- Props up an instrument shelf behind a rover's body; a pair share the load.
- Datum: the centre of the joint on a foot plate, 30 wide. The plate leans 11.1° from upright, its top toward the body.
- Upper joint: the middle of a crossbar's upright face, 25 high, 418 behind the datum and 189 above it. The shelf lies on the crossbar and reaches 50 past that face toward the body.
- The shelf with its antennas and sensors is about 5 kg. With jolts of 4 g, and half the load on each, that is about 240 N along the line between the joints.
- Sun, dust and vibration.
- Two a year are needed.

The two joints set the line: √(418² + 189²) = 459 long, rising at 24.4°. Strength decides little. In 20 x 20 x 2 tube of 6061, 240 N is under 2 MPa, and buckling would take some 25 kN.

The joints decide the section instead. Cut at 24.4°, a 20 tube is 22 high and sits on the 25 crossbar with 1.5 to spare above and below; a 25 tube would be 27.4 high and overhang it. On the 30 foot plate the 20 width leaves 5 each side for the bead.

The shelf leaves no room for a torch above the upper joint, so that end is welded below and on both sides only. That is 64 of bead; with a throat of 1 it carries the 240 N at under 4 MPa. The open seam on top lets hot air out of the tube while the last bead closes. The crossbar's own bead to the shelf must stop clear of the strut.

So the part is a length of square tube with two saw cuts, 13.2° off square at the foot and 24.4° at the crossbar. Both cuts lean the same way. There are no holes.

CAD program (FreeCAD, mm):

```python
"""Tail strut. The origin is midway between the joints, not at the foot; X runs up from the foot to the crossbar, and +y is the upper side."""

from math import atan2, cos, degrees, radians, sin, tan
import FreeCAD as App
import Part
from FreeCAD import Vector

VEE_ANGLE = 23
NOSE_X = 850
NOSE_BOX = 100
RAIL_H = 100
BELLY = 380
RAIL_TOP = BELLY + RAIL_H
TIP_X = NOSE_X + NOSE_BOX / 2 * tan(radians(VEE_ANGLE))
HOOP_TOP = 893
POST = 25
COVER_T = 2
COVER_TOP = 868
RECESS_Y = (130, 310)
SHELF_T = 4
CROSSBAR_X = 1212
FOOT_T = 8
STRUT = 20
STRUT_V = 210


def sind(angle):
    return sin(radians(angle))


def cosd(angle):
    return cos(radians(angle))


def tand(angle):
    return tan(radians(angle))


def mitred_bar(length, width, height, mitres):
    """Solid bar along X, centred, its ends cut at the mitres."""
    start, end = mitres
    y, z = width / 2, height / 2
    points = [
        Vector(-length / 2 - y * tand(start), -y, -z),
        Vector(length / 2 - y * tand(end), -y, -z),
        Vector(length / 2 + y * tand(end), y, -z),
        Vector(-length / 2 + y * tand(start), y, -z),
    ]
    return Part.Face(Part.makePolygon(points + points[:1])).extrude(Vector(0, 0, height))


def tube(length, width, height, wall, mitres=(0, 0)):
    """Rectangular tube along X, centred, its width along Y; a mitre lengthens the +y side at the end and shortens it at the start."""
    outer = mitred_bar(length, width, height, mitres)
    inner = mitred_bar(length, width - 2 * wall, height - 2 * wall, mitres)
    return outer.cut(inner)


def vee_point(y, z):
    return Vector(TIP_X - abs(y) * tand(VEE_ANGLE), y, z)


CREASE = [vee_point(RECESS_Y[0], RAIL_TOP), vee_point(RECESS_Y[1], COVER_TOP)]
RECESS_LEAN = degrees(atan2(CREASE[0].x - CREASE[1].x, COVER_TOP - RAIL_TOP))
RECESS = App.Placement(
    Vector(CREASE[0].x, 0, RAIL_TOP),
    App.Rotation(
        Vector(0, 1, 0),
        Vector(-sind(RECESS_LEAN), 0, cosd(RECESS_LEAN)),
        Vector(cosd(RECESS_LEAN), 0, sind(RECESS_LEAN)),
        "ZXY",
    ),
)
SHELF_Z = HOOP_TOP - SHELF_T
STRUT_FOOT = RECESS.multVec(Vector(0, STRUT_V, FOOT_T - COVER_T))
STRUT_HEAD = Vector(CROSSBAR_X - POST / 2, 0, SHELF_Z - POST / 2)
STRUT_SLOPE = degrees(atan2(STRUT_HEAD.z - STRUT_FOOT.z, STRUT_HEAD.x - STRUT_FOOT.x))

strut = tube((STRUT_HEAD - STRUT_FOOT).Length, STRUT, STRUT, 2, (STRUT_SLOPE - RECESS_LEAN, STRUT_SLOPE))

result = strut
Part.show(result)
```
